This upright is the side of a drone's camera cage that bolts to the tilt motor, so it carries the whole 0.5 kg camera, whose middle is 80 mm away, through 3 g landings. From the tilt axis, the shelf's seat for it is 34 mm below and the top bar's underside 54 mm above, each with two M3 clearance holes 10 mm apart; the motor has four M3 threads on a 13 mm radius, at 45 degrees to the upright, a pilot 12 mm across and 1 mm high, and an 8 mm hollow shaft through which leads enter the cage. We need 60 a year, as light as is sensible.

The camera pulls with 0.5 x 3 x 9.81 = 14.7 N at 80 mm, a moment of 1.2 N m. If it all enters through the shelf joint, the 18 x 6 mm upright, less two 3 mm threads, sees 1,180 / (12 x 6² / 6) = 16 MPa. Strength is no problem. The 6 mm thickness comes from the M3 threads in its ends, which keep 1.5 mm of metal on each side.

I mill it from 6061-T6 flat bar. Round the axis it widens to a boss of 18 mm radius, which takes the four motor screws, and 6 mm radii blend it into the upright. The bore is reamed to 12.1 mm, so the motor's pilot centres the cage and the leads pass through.

A 22 x 10 mm slot lightens the upper part and ends short of the threads. The end threads are 8 mm deep and tapped in a jig.

CAD program (build123d, mm):

```python
"""Cage hub, drawn lying flat: x points up the cage, and the tilt axis is z, through the origin."""

from math import cos, radians, sin, tan
from build123d import *

def polar(radius, angle):
    return radius * cos(radians(angle)), radius * sin(radians(angle))


BAR = 6
PITCH = {2.5: 0.45, 3: 0.5, 4: 0.7, 6: 1}
M3, M3_CLEAR, TAP_DEPTH = 3, 3.4, 8
REBATE = 1
TILT_MOTOR = (46, 26, 13)
SPIGOT_D = 12
CAGE_BOTTOM = -33
CAGE_TOP = 54
CAGE_W = 18
JOINT_PITCH = 10


def half_section(*points):
    """A turned outline from (radius, height) points."""
    with BuildSketch(Plane.XZ) as outline:
        Polygon(*points, align=None)
    return outline.sketch


def drill_depth(d, depth):
    return depth + 2 * PITCH[d]


def tapped(depth=TAP_DEPTH, d=M3):
    """A blind tapped hole below z = 0, with its core drilling."""
    core, floor = (d - PITCH[d]) / 2, drill_depth(d, depth)
    with BuildPart() as hole:
        revolve(half_section((0, 0), (d / 2, 0), (d / 2, -depth), (core, -depth), (core, -floor), (0, -floor - core / tan(radians(59)))), Axis.Z)
    return hole.part


def facing(origin, z_dir, x_dir=None):
    return Plane(origin=origin, x_dir=x_dir, z_dir=z_dir).location


def bolt_circle(radius, count=4, start=45):
    return [polar(radius, start + 360 * k / count) for k in range(count)]


JOINT_SCREWS = (-JOINT_PITCH / 2, JOINT_PITCH / 2)
motor = TILT_MOTOR

low = CAGE_BOTTOM - REBATE
with BuildPart() as post:
    with BuildSketch() as outline:
        with Locations((low, 0)):
            Rectangle(CAGE_TOP - low, CAGE_W, align=(Align.MIN, Align.CENTER))
        if motor:
            Circle(motor[2] + 5)
            fillet(outline.vertices().filter_by(lambda v: low + 1 < v.X < CAGE_TOP - 1 and abs(v.Y) > 1), 6)
            Circle(SPIGOT_D / 2 + 0.05, mode=Mode.SUBTRACT)
            with Locations(*bolt_circle(motor[2])):
                Circle(M3_CLEAR / 2, mode=Mode.SUBTRACT)
        with Locations((31 if motor else 10, 0)):
            SlotOverall(22 if motor else 64, CAGE_W - 8, mode=Mode.SUBTRACT)
    extrude(amount=BAR)
    with Locations(*[facing((x, y, BAR / 2), (s, 0, 0)) for x, s in ((low, -1), (CAGE_TOP, 1)) for y in JOINT_SCREWS]):
        add(tapped(), mode=Mode.SUBTRACT)

result = post.part
```
